- A basic 15 mm system cube that serves as the jaw of a toy figure.
- Datum: cube centre. A neck stud enters at the middle of the bottom face, a head stud at the middle of the top; both slide front to back. Stud heads are 4.09 mm across and 2.55 mm high, on 2.9 mm necks.
- The middle of the front face takes a separate stud for good. Its spigot is 3.69 mm round with fins 7.09 x 1.39 mm at 45 degrees, 2.8 mm long. A grooved steel pin, 1.5 mm thick, follows it to 7.45 mm deep.
- Left, right and back should accept further blocks.
- System groove: 4 mm round, centred 2.1 mm under the face, mouth 3 mm.
- Up to 0.25 N m of bending at the neck. Used indoors.
- 20,000 a year.

The cube has to accept studs on five faces and hold one of its own on the sixth. Four parallel grooves run front to back, and a fifth crosses the rear end. Notches 4.2 mm wide at its two ends let a stud in.

In front, a keyed socket 3 mm deep holds the separate stud's spigot with 0.09 mm of interference. Behind it, a 1.45 mm bore, which ends 8 mm below the front face, is undersize for the steel pin, whose flutes bite in.

PA6 is chosen for springy groove lips that survive many builds. The block is injection moulded, and the grooves are parallel, without draft, so a stud holds equally anywhere. Between the grooves the corners would be thick lumps that sink as they cool. Four 3.2 mm holes, 13.8 mm deep from the front, core them and leave walls of about 1.2 mm, also at the rear face. Holes only 9 mm deep would leave the rear 6 mm of each corner a solid lump, about 5 mm thick, which would sink.

CAD program (FreeCAD, mm):

```python
"""Jaw block. The origin is the middle of its front face, not the cube's centre: +Z runs to the back, and +X is up."""

import math
import FreeCAD as App
import Part
from FreeCAD import Vector

GRID = 15
HALF = GRID / 2
DRAFT = 0.5  # degrees, on the corner holes
EDGE_R = 0.2
WALL = 1.2
CHANNEL_D = 4
CHANNEL_AT = 2.1  # its centre under the face
MOUTH_W = 3
MOUTH_BREAK = 0.15
NOTCH_W, NOTCH_H = 4.2, 4.5  # lets a stud into the end groove
SOCKET_D, SOCKET_DEPTH = 3.6, 3
FIN_L, FIN_W = 7, 1.3  # keys the stud in its socket
CORNER_HOLE_D, CORNER_HOLE_DEPTH = 3.2, GRID - WALL  # leaves one wall at the rear face, so that no corner sinks
PILOT_DEPTH = 8  # for the pin, from the block's end
STUD_PIN_D = 1.5
STUD_PIN_TIGHT = 0.05
X, Y, Z = Vector(1, 0, 0), Vector(0, 1, 0), Vector(0, 0, 1)


def face(at, out, along):
    """A place on a face: Z points out of it, X runs along the groove."""
    return App.Placement(at, App.Rotation(along, out.cross(along), out, "ZXY"))


def groove_section():
    """The section of the system's groove, under a face at z = 0: its round part, and its mouth with the edges broken."""
    half = MOUTH_W / 2
    throat = -CHANNEL_AT + math.sqrt((CHANNEL_D / 2) ** 2 - half ** 2)
    side = [(half, throat), (half, -MOUTH_BREAK), (half + 4 * MOUTH_BREAK, 3 * MOUTH_BREAK)]
    points = [Vector(0, y, z) for y, z in side + [(-y, z) for y, z in reversed(side)]]
    mouth = Part.makePolygon(points)
    channel = Part.Arc(points[-1], Vector(0, 0, -CHANNEL_AT - CHANNEL_D / 2), points[0]).toShape()
    return Part.Face(Part.Wire(mouth.Edges + [channel]))


def groove(length, both=False):
    """The system's keyhole groove under z = 0, from x = 0 toward +x, or both ways. It is parallel, so that it grips a stud anywhere along its length."""
    section = groove_section()
    if both:
        return section.translated(X * -length).extrude(X * (2 * length))
    return section.extrude(X * length)


def stud_key(depth):
    """The stud's spigot, and its socket."""
    r = FIN_W / 2
    end = (FIN_L - FIN_W) / 2
    fin = Part.Wire([
        Part.LineSegment(Vector(-end, -r, 0), Vector(end, -r, 0)).toShape(),
        Part.Arc(Vector(end, -r, 0), Vector(end + r, 0, 0), Vector(end, r, 0)).toShape(),
        Part.LineSegment(Vector(end, r, 0), Vector(-end, r, 0)).toShape(),
        Part.Arc(Vector(-end, r, 0), Vector(-end - r, 0, 0), Vector(-end, -r, 0)).toShape(),
    ])
    key = Part.makeCylinder(SOCKET_D / 2, depth).fuse(Part.Face(fin).extrude(Z * depth))
    return key.removeSplitter().rotated(Vector(0, 0, 0), Z, 45)


length = GRID

notch_z = length - NOTCH_H
block = Part.makeBox(GRID, GRID, length, Vector(-HALF, -HALF, 0))
block = block.makeFillet(EDGE_R, block.Edges)
for side in (1, -1):
    place = face(Vector(side * HALF, 0, length / 2), X * side, Z)
    block = block.cut(groove(length / 2, both=True).transformed(place.toMatrix()))
for side in (1, -1):
    place = face(Vector(0, side * HALF, length), Y * side, Z * -1)
    block = block.cut(groove(length).transformed(place.toMatrix()))
place = face(Vector(0, 0, length), Z, Y)
block = block.cut(groove(HALF, both=True).transformed(place.toMatrix()))
for y in (HALF, -HALF):
    corner = Vector(-NOTCH_W / 2, y - CHANNEL_AT, notch_z)
    block = block.cut(Part.makeBox(NOTCH_W, 2 * CHANNEL_AT, NOTCH_H, corner))
block = block.cut(stud_key(SOCKET_DEPTH))
block = block.cut(Part.makeCylinder((STUD_PIN_D - STUD_PIN_TIGHT) / 2, PILOT_DEPTH))
corners = GRID - 2 * WALL - CORNER_HOLE_D
hole_r = CORNER_HOLE_D / 2
hole_end_r = hole_r - CORNER_HOLE_DEPTH * math.tan(math.radians(DRAFT))
for x in (-corners / 2, corners / 2):
    for y in (-corners / 2, corners / 2):
        block = block.cut(Part.makeCone(hole_r, hole_end_r, CORNER_HOLE_DEPTH, Vector(x, y, 0)))

result = block.removeSplitter()
Part.show(result)
```
